Each of a camera head's three axes is driven by a small gear motor through a toothed belt. The motor sits in an eccentric sleeve, which is turned to tighten the belt and then locked. This part holds the sleeve to the head's frame.

- Sleeve: 40 mm outside diameter, slit, so that gripping it also grips the motor.
- Frame: a flat face, 28 mm from the sleeve's axis and parallel to it, with two M5 threads 24.5 mm either side of that axis.
- Motor torque: 4.35 N m at most. Belt pull: 340 N, 29 mm beyond the middle of the part.
- The belt must be adjustable without taking the part off.
- 120 a year, all alike.

Two screws are available, and one of them can do two jobs. The bore is slit on one side, and the M5 screw on that side passes through the slit. Tightened, it both holds the clamp down and pinches the sleeve. Slackened, it frees the sleeve while the other screw keeps the clamp in place.

The sleeve needs only 4.35 N m / 20 mm = 220 N of friction, little for an M5 screw.

I mill it from 16 mm 6061-T6 plate. That gives the sleeve a 16 mm long seat against the belt's overhung pull of about 10 N m. The foot is 63 mm wide, which spreads the load on the frame. A 3.5 mm rim over the bore is thin enough to flex as the screw draws the 3.4 mm slit together. The fixed screw spacing leaves only 1.75 mm between bore and screw holes, so both have to be placed accurately.

The part in build123d (millimetres):

```python
"""Motor clamp. Two screws hold it down; the one that passes the slit pinches the motor's sleeve."""

from build123d import *

PLUG_HOLES = (24.5, 10)
MOTOR_UP = 28
CLAMP_T = 16
ECCENTRIC_D = 40
CLEAR = {3: 3.4, 4: 4.5, 5: 5.5, 6: 6.6, 8: 9, 10: 11, 12: 13.5}
X, Y, Z = Vector(1, 0, 0), Vector(0, 1, 0), Vector(0, 0, 1)
UP = (Align.CENTER, Align.CENTER, Align.MIN)
SIDES = (-1, 1)


def seat(spot=(0, 0, 0), up=Z, across=None):
    """A place whose z points along up, and whose x points along across."""
    up = Vector(up).normalized()
    return Plane(origin=spot, x_dir=across or (Y if abs(up.X) > 0.9 else X - up * up.X), z_dir=up).location


def block(xs, ys, zs, mode=Mode.ADD):
    with Locations((sum(xs) / 2, sum(ys) / 2, sum(zs) / 2)):
        Box(abs(xs[1] - xs[0]), abs(ys[1] - ys[0]), abs(zs[1] - zs[0]), mode=mode)


def bosses(d, spots, way, length, mode=Mode.ADD):
    with Locations(*[seat(spot, way) for spot in spots]):
        Cylinder(d / 2, length, align=UP, mode=mode)


def holes(d, spots, way, depth):
    bosses(d, spots, way, depth, Mode.SUBTRACT)


def outline(*corners, plane=Plane.XY):
    """A flat outline. A corner is (x, y) or (x, y, radius)."""
    with BuildSketch(plane) as shape:
        Polygon(*[c[:2] for c in corners], align=None)
        for x, y, radius in (c for c in corners if len(c) > 2):
            fillet(shape.vertices().sort_by_distance((x, y, 0))[0], radius)
    return shape.sketch


CLAMP_EAR, CLAMP_SLIT = 17, 3.4


def clamp_outline():
    end = PLUG_HOLES[0] + 7
    foot = outline((-end, -MOTOR_UP), (end, -MOTOR_UP), (end, CLAMP_EAR, 1), (-end, CLAMP_EAR, 1))
    with BuildSketch() as shape:
        add(foot)
        Circle(ECCENTRIC_D / 2 + 3.5)
        for side in SIDES:
            fillet(shape.vertices().sort_by_distance((side * CLAMP_EAR, CLAMP_EAR, 0))[0], 3.5)
    return shape.sketch


end, screw, shape = PLUG_HOLES[0] + 7, PLUG_HOLES[0], clamp_outline()
with BuildPart() as clamp:
    extrude(shape, CLAMP_T)
    holes(ECCENTRIC_D, [(0, 0, 0)], Z, CLAMP_T)
    block((-end, 0), (-CLAMP_SLIT / 2, CLAMP_SLIT / 2), (0, CLAMP_T), Mode.SUBTRACT)
    holes(CLEAR[5], [(side * screw, -MOTOR_UP, CLAMP_T / 2) for side in SIDES], Y, MOTOR_UP + CLAMP_EAR)

result = clamp.part
```
